Two blocks at the back of an indoor robot each carry one copper charging contact, 20 mm wide and 2 mm thick, at up to 30 V and 7 A, and keep it apart from the steel tray below; that makes 400 a year. With the datum on the tray and x rearward, M4 screws come up through the tray at x -10 and 4, the contact lies on top at a height of 50 mm with M4 screws at x -9 and 7, then bends down at x 25 with an inner radius of 2 mm and needs backing as far down as 28 mm. The cover's inner face runs from x 12 at the tray to x 15 at a height of 16 mm, above 20 mm a window lets the block through, and the robot can press each contact against the dock with 50 N.

The block must insulate, take threads and not creep under a steady push, so I choose acetal. All its shape lies in the side view, which means it can be milled from 20 mm plate, the contact's own width, without a mould. The cutter leaves its radius in the two inner corners under the nose, where it touches nothing.

The foot ends at x 10 to stay inside the cover. Above it the block steps out, at first at 45°, to a nose at x 25. The nose backs the contact from 24 to 48 mm, lower than the 28 mm asked, so the dock's push doesn't bend the copper. A 2 mm chamfer on the nose's upper corner clears the inside of the contact's bend.

Threads cut in acetal wear when a contact is changed. Four 5 mm holes, 8 mm deep, therefore take brass M4 inserts, two from below and two from above. A push of 50 N about 38 mm up gives 1.9 Nm. The foot screws, 6 and 20 mm from the edge it tips over, hold this with less than 90 N each.

The part in CadQuery (millimetres):

```python
"""Dock insulator: x points rearward, y up from the tray, z across the block's width."""

import cadquery as cq

INSERT_HOLE = 5.0
INSERT_DEPTH = 8
SHEET = 2
DOCK_WIDTH = 20
DOCK_NOSE = 25
DOCK_HEIGHT = 50
CONTACT_SCREWS = (-9, 7)
DOCK_FEET = (-10, 4)


insulator = (
    cq.Workplane("XY")
    .polyline([(-16, 0), (10, 0), (10, 16), (18, 24), (DOCK_NOSE, 24), (DOCK_NOSE, DOCK_HEIGHT), (-16, DOCK_HEIGHT)])
    .close()
    .extrude(DOCK_WIDTH)
    .edges("|Z").edges(">X").edges(">Y")
    .chamfer(SHEET)
)

# Insert holes for the feet, up from the underside
insulator = (
    insulator.copyWorkplane(cq.Workplane("XZ"))
    .pushPoints([(x, DOCK_WIDTH / 2) for x in DOCK_FEET])
    .hole(INSERT_HOLE, INSERT_DEPTH)
)

# Insert holes for the contact screws, down from the top
insulator = (
    insulator.copyWorkplane(cq.Workplane("ZX", origin=(0, DOCK_HEIGHT, 0)))
    .pushPoints([(DOCK_WIDTH / 2, x) for x in CONTACT_SCREWS])
    .hole(INSERT_HOLE, INSERT_DEPTH)
)

result = insulator
```
